This is the foot of a small pan-tilt head, 300 a year, used indoors on a customer's plate that leaves 150 x 135 mm and has M2.5 threads on 108 x 98 mm. Measured from the centre of that pattern, at the face on which the head's pedestal stands, the pedestal covers 103 x 71 mm about (0, 3) and is held by four M3 screws at (±41, 17.5) and (±41, −14.5), which reach 4 mm below the face; a servo boss up to 9 mm across hangs 2.9 mm below it at (0, 3), and two stick-on cable clips of 10 x 8 mm sit at (−30, 51) and (−10, 51). A blocked head twists the foot with 2.45 N·m about (0, 3), or is pushed with 45 N at 117 mm above the face.

At 300 a year a mould doesn't pay, so the foot is printed in PETG, top face down. The pedestal then stands on a flat face, and everything below grows upward without support.

The outline is 130 x 120 mm, which leaves flat room for the clips behind the pedestal. Two skids, 26 mm wide and 10 mm high, run the whole depth and take the hold-down screws. Between them the plate is only 5 mm thick. The M2.5 slots are 3 x 5.5 mm, and each corner has two more, 10 mm further in.

The M3 screws go into heat-set inserts, and a push on the head lifts the rear two with up to 53 N each: 45 × 117 / (2 × 50). Their holes are 6 mm deep, more than the plate, and lie at the skids' inner edge. A 10 mm boss round each therefore gives 3 mm of wall and 2 mm of floor. A 12 mm hole clears the servo's boss.

The model, in CadQuery:

```python
"""Base. z = 0 is its underside, and the pedestal stands on z = 10. FOOT_SCREWS are measured from the pedestal's centre, which lies at (0, 3)."""

import cadquery as cq

BASE_W, BASE_D, BASE_H, BASE_R, BASE_Y = 130.0, 120.0, 10.0, 10.0, -3.0
PLATE_T, SKID_W, SKID_BLEND, TOP_CHAMFER, FOOT_CHAMFER = 5.0, 26.0, 2.5, 2.0, 0.5
SLOT_INSET, SLOT_STEP, SLOT_L, SLOT_W = 11.0, 10.0, 5.5, 3.0
FOOT_SCREW_X, FOOT_SCREW_PITCH, FOOT_SCREW_Y = 41.0, 32.0, -1.5
FOOT_SCREWS = [(sx * FOOT_SCREW_X, FOOT_SCREW_Y + sy * FOOT_SCREW_PITCH / 2) for sx in (-1, 1) for sy in (-1, 1)]
INSERT_D = 4.0
INSERT_HOLE_DEPTH = 6.0
INSERT_BOSS_D = 10.0
INSERT_BOSS_H = 8.0
BOSS_HOLE_D = 12.0  # room for the pan servo's idler boss

under = BASE_H - PLATE_T

# skids and plate, oversize, then trimmed to the outline
skids = (
    cq.Workplane("XY")
    .pushPoints([(-BASE_W / 2, 0), (BASE_W / 2, 0)])
    .rect(2 * SKID_W, BASE_D + 0.2)
    .extrude(under)
    .edges("|Z")
    .fillet(BASE_R)
)
plate = cq.Workplane("XY", origin=(0, 0, under)).rect(2 * BASE_W, 2 * BASE_D).extrude(PLATE_T)
skid_tops = cq.selectors.BoxSelector((1 - BASE_W, 1 - BASE_D, under - 0.1), (BASE_W - 1, BASE_D - 1, under + 0.1))
outline = (
    cq.Workplane("XY")
    .rect(BASE_W, BASE_D)
    .extrude(BASE_H)
    .edges("|Z")
    .fillet(BASE_R)
    .faces(">Z")
    .edges()
    .chamfer(TOP_CHAMFER)
    .faces("<Z")
    .edges()
    .chamfer(FOOT_CHAMFER)
)
base = (
    skids.union(plate)
    .edges(skid_tops)
    .fillet(SKID_BLEND)
    .faces("<Z")
    .edges()
    .chamfer(FOOT_CHAMFER)
    .intersect(outline)
)

lengthwise, crosswise = [], []
for sx in (-1, 1):
    for sy in (-1, 1):
        x, y = sx * (BASE_W / 2 - SLOT_INSET), sy * (BASE_D / 2 - SLOT_INSET)
        lengthwise += [(x, y), (x, y - sy * SLOT_STEP)]
        crosswise.append((x - sx * SLOT_STEP, y))
slots = (
    cq.Workplane("XY")
    .pushPoints(lengthwise)
    .slot2D(SLOT_L, SLOT_W, 90)
    .pushPoints(crosswise)
    .slot2D(SLOT_L, SLOT_W)
    .extrude(BASE_H)
)

inserts = [(x, y - BASE_Y) for x, y in FOOT_SCREWS]
top = cq.Workplane("XY", origin=(0, 0, BASE_H))
bosses = top.pushPoints(inserts).circle(INSERT_BOSS_D / 2).extrude(-INSERT_BOSS_H)
insert_holes = (
    cq.Workplane("XY", origin=(0, 0, BASE_H))
    .pushPoints(inserts)
    .circle(INSERT_D / 2)
    .extrude(-INSERT_HOLE_DEPTH)
)
boss_hole = cq.Workplane("XY", origin=(0, -BASE_Y, under)).circle(BOSS_HOLE_D / 2).extrude(PLATE_T)

result = base.cut(slots).union(bosses).cut(insert_holes).cut(boss_hole)
```
